- Clamps the elbow unit of a rover's arm to the end of its upper tube, and fixes how it is turned.
- Tube: aluminium, 35 outside, wall 2. A 2 mm slit runs 34 mm in from the end.
- Inside the tube: the elbow's spigot, 30.7 outside and 27 inside. A 26 mm motor lies in it.
- Datum: the tube's end. Tube and spigot share a 4.1 mm radial hole, 5.5 mm from the end, opposite the slit.
- Beyond the end, the elbow's sleeve continues at 35 mm.
- Twist about the tube: 6.5 N·m, from the forearm's weight with the rover on a 20° slope.
- The joint must come apart in the field with hand tools.
- Sand, sun, 40 °C. One a year.

Friction takes the play out of this joint, and a peg sets its angle, so that the elbow goes back on as it was.

The ring is milled from 6061-T6, bored to 35.2 and slit. It is 11 mm wide, which puts its middle on the peg hole. To grip, the bore must close from 35.2 to about 34.7, which takes 1.6 mm off the slit. The slit is 3 mm, so its faces never meet. One M5 screw across the 20 mm lug closes it, with a clearance hole in one half and the thread in the other.

The wall is 4.4 mm, about six turns for the M4 peg screw opposite the slit. At 6.5 N·m the peg carries 6.5/0.0154 = 420 N between tube and spigot if the clamp slips. An 8 mm screw ends 14 mm from the axis: in the spigot's wall, but clear of the motor.

CAD program (CadQuery, mm):

```python
"""Clamp ring. Its face at z = 11 is flush with the tube's end."""

import cadquery as cq

# x toward the slit, z along the tube
CLEAR = {2: 2.4, 2.5: 2.9, 3: 3.4, 4: 4.5, 5: 5.5, 6: 6.6, 6.35: 6.8}
TUBE_PLAY = 0.2
UPPER_D = 35
LUG_W = 20
SLIT = 3
RING_D = 44
RING_W = 11
ELBOW_PEG = 4

RING_SCREW_X = RING_D / 2 + 4.5

lug = cq.Workplane("XY").box(RING_SCREW_X + 5, LUG_W, RING_W, centered=(False, True, False))
slit = cq.Workplane("XY").box(RING_D, SLIT, RING_W, centered=(False, True, False))
bore = cq.Workplane("XY").circle((UPPER_D + TUBE_PLAY) / 2).extrude(RING_W)

clearance = (
    cq.Workplane("XZ", origin=(RING_SCREW_X, LUG_W / 2, RING_W / 2))
    .circle(CLEAR[5] / 2)
    .extrude(LUG_W / 2)
)
thread = (
    cq.Workplane("XZ", origin=(RING_SCREW_X, 0, RING_W / 2))
    .circle(5 / 2)
    .extrude(LUG_W / 2)
)
peg = (
    cq.Workplane("YZ", origin=(-RING_D / 2, 0, RING_W / 2))
    .circle(ELBOW_PEG / 2)
    .extrude(6)
)

ring = (
    cq.Workplane("XY")
    .circle(RING_D / 2)
    .extrude(RING_W)
    .union(lug)
    .edges("|Z")
    .edges("<X")
    .fillet(4.5)
    .cut(slit)
    .cut(bore)
    .cut(clearance)
    .cut(thread)
    .cut(peg)
)

result = ring
```
